The upper end of a carousel's spindle, 5.96 mm in diameter, has to be steadied in a fixed steel deck inside a vacuum sensor head, where no grease is allowed. Taking the deck's lower face as datum, an 8 mm bore runs 7.9 mm up through it; below, a PTFE washer of 10.6 mm outside and 6.2 mm bore turns with the spindle, pressed upward by a 16 N spring against a face 1 mm down, and the turning hub has an 11 mm well whose mouth lies 0.6 mm down. The spindle turns 30° at a time with up to 140 N sideways, the head is baked at 130 °C, and 200 a year are needed.

This bearing takes a side load and a light end load, both dry, so one flanged bush does both jobs. PEEK runs on steel without grease and stands the 130 °C bake. The side load gives only 140 N / (6 × 8.7 mm) = 2.7 MPa.

The body is turned to 8.06 mm, a 0.06 mm press fit in the deck, with a 0.3 mm chamfer to lead it in from below. Pressing closes the 6.1 mm bore by up to that amount, which still leaves the spindle at least 0.08 mm of play. The bake needs some of it: PEEK grows about 0.03 mm more than steel over 8 mm.

The 7.7 mm body ends 0.2 mm below the deck's top. The flange is 1 mm thick and 10.6 mm across, which backs the whole washer. It dips 0.4 mm into the hub's well and clears its wall by 0.2 mm all round.

The model, in FreeCAD:

```python
"""Bush."""

import FreeCAD as App
import Part
from FreeCAD import Vector

EDGE = 0.3
GRIP = 0.06
BOSS_Z = 34.6
DECK_Z = 42.5
BUSH_D, BUSH_BORE, THRUST_D, THRUST_T = 8, 6.1, 10.6, 1


def rod(d, z0, z1):
    return Part.makeCylinder(d / 2, z1 - z0, Vector(0, 0, z0))


def bevel(part, size, *rims):
    """Chamfers the round edges given as (diameter, z)."""
    circles = [e for e in part.Edges if isinstance(e.Curve, Part.Circle)]
    return part.makeChamfer(size, [e for e in circles for d, z in rims
                                   if abs(e.Curve.Radius - d / 2) + abs(e.Curve.Center.z - z) < 1e-4])


length = DECK_Z - BOSS_Z - 0.2
bush = rod(THRUST_D, -THRUST_T, 0)
bush = bush.fuse(rod(BUSH_D + GRIP, 0, length)).removeSplitter()
bush = bevel(bush, EDGE, (BUSH_D + GRIP, length))
bush = bush.cut(rod(BUSH_BORE, -THRUST_T, length))  # closes by the interference when pressed in

result = bush.removeSplitter()
Part.show(result)
```
